Inside a two-diode module, one diode's lower pad must be joined to the AC pad at the far end of the other diode, at 126 A rms, by soldering. Taking the module's middle and the pads' top surface as zero, the first pad runs from x = −18.5 to −1.4 mm, with a chip's plate on it up to −8.2 mm, and the AC pad from 20.0 to 30.6 mm, with a strap's foot on it up to 23.0 mm; both are 13 mm wide about the centreline. Between them stands a strap 4.2 mm high, terminals of which one is of opposite pole fill the space behind a line 0.3 mm in front of the centreline up to 5.9 mm high, the covering gel ends at 8.2 mm, and 200,000 are wanted each year.

The way across is over the top of the other diode and in front of the terminals. The link is a bridge of copper strip, 5 mm wide, running from 1.3 to 6.3 mm in front of the centreline.

Its underside is 5.6 mm above the pads, 1.4 mm over the strap. Its top is at 7.1 mm, which leaves 1.1 mm of gel above. The rounded loop of the opposite terminal stays about 1.5 mm away.

Width is short, so the section comes from thickness: 5 × 1.52 = 7.6 mm², or 17 A/mm². Over about 46 mm of strip that loses roughly 2 W, which leaves through both feet.

Each foot has a flat of 4.4 × 5 mm, or 22 mm² of solder. The ends stop at −7.6 and 30.4 mm, inside the free pad areas. Four right-angle bends of 1.25 mm inside radius suit a progressive die.

The model, in OpenSCAD:

```openscad
// Midpoint link. x and z count from the module's middle and the pads' top surface;
// y = 0 is the middle of the strip's width, 3.8 mm in front of the module's centreline.

$fn = 96;

TILE_X = 16;
TILE_L = 31.2;
MARGIN = 1;
FOIL_L = TILE_L - 2 * MARGIN;
LINK_W = 5;
LINK_T = 1.52;
LINK_R = 1.25;
LINK_RISE = 5.6;
LINK_FOOT = 6.4;
INNER_FOOT_W = 6;
FOOT_MARGIN = 0.2;
INNER_X = TILE_X - (FOIL_L / 2 - FOOT_MARGIN);
OUTER_X = TILE_X + (FOIL_L / 2 - FOOT_MARGIN);

function direction(a, b) = (b - a) / norm(b - a);
function left_normal(u) = [-u.y, u.x];

// A square bend at p, from direction u to direction v; offset is to the left of the middle line.
function bend(p, u, v, radius, offset) =
    let (centre = p + radius * (v - u), r = radius - cross(u, v) * offset, steps = $fn / 4)
    [for (i = [0 : steps]) let (a = 90 * i / steps) centre + r * (sin(a) * u - cos(a) * v)];

// One side of the strip, from the start of the path to its end.
function strip_side(path, radius, offset) =
    let (n = len(path))
    [
        path[0] + offset * left_normal(direction(path[0], path[1])),
        for (i = [1 : n - 2])
            each bend(path[i], direction(path[i - 1], path[i]), direction(path[i], path[i + 1]),
                      radius, offset),
        path[n - 1] + offset * left_normal(direction(path[n - 2], path[n - 1]))
    ];

// The edge of a strip that is bent along a middle line.
module strip_section(path, thickness, radius) {
    lower = strip_side(path, radius + thickness / 2, -thickness / 2);
    upper = strip_side(path, radius + thickness / 2, thickness / 2);
    polygon(concat(lower, [for (i = [len(upper) - 1 : -1 : 0]) upper[i]]));
}

// From the left diode's cathode pad, over the right diode, to the AC pad.
function link_path() =
    let (foot = LINK_T / 2, top = LINK_T / 2 + LINK_RISE,
         left = -INNER_X - INNER_FOOT_W, right = OUTER_X)
    [[left, foot], [left + LINK_FOOT, foot], [left + LINK_FOOT, top],
     [right - LINK_FOOT, top], [right - LINK_FOOT, foot], [right, foot]];

module link() {
    rotate([90, 0, 0])
        linear_extrude(height = LINK_W, center = true)
            strip_section(link_path(), LINK_T, LINK_R);
}

link();
```
